- Carries the type, serial number and laser notice of a plug-in transceiver.
- Sits on the flat steel belly of its housing. Datum: the module's stop plane and centre line.
- The flat is 12.0 wide and ends 36.9 behind the stop.
- A moving hook stands above the belly as far back as 4.6; its window narrows to 1.1 and ends at 5.25. A hole of Ø1.5 lies at 34.9.
- The module slides into a cage with 0.4 of play in height, many times.
- 0 to 70 °C, indoors; 200,000 a year.

Sliding in and out of the cage decides the thickness and the corners. Polyester film of 0.05 uses an eighth of the 0.4 play, and corners of radius 1.0 are slow to lift. The film is cut on a steel-rule die.

The label is 28 x 10. It starts 5.8 behind the stop, 0.55 behind the hook's window, and ends at 33.8, 0.35 ahead of the hole. It stays 1.0 inside the flat on each side, so no edge runs onto a bend. A label of 30 x 10, from 4.8 to 34.8, would just clear the standing hook, but it would lap 0.45 over the narrow end of the window and 0.65 over the hole, and the film would bridge neither: its front edge would hang free for about 1.6 above the moving hook, and its rear edge for about 1.5 over the hole, where the cage can catch and peel them.

CAD program (CadQuery, mm):

```python
"""Label. The origin is the middle of its glued face, on the centre line 19.8 behind the module's stop plane; x runs to the rear."""

import cadquery as cq

# Both ends lie on steel, between the hook's window (to 5.25) and the hole (from 34.15)
LABEL_X, LABEL_END, LABEL_W, LABEL_R, LABEL_T = 5.8, 33.8, 10.0, 1.0, 0.05

result = (
    cq.Workplane("XY")
    .rect(LABEL_END - LABEL_X, LABEL_W)
    .extrude(LABEL_T)
    .edges("|Z")
    .fillet(LABEL_R)
)
```
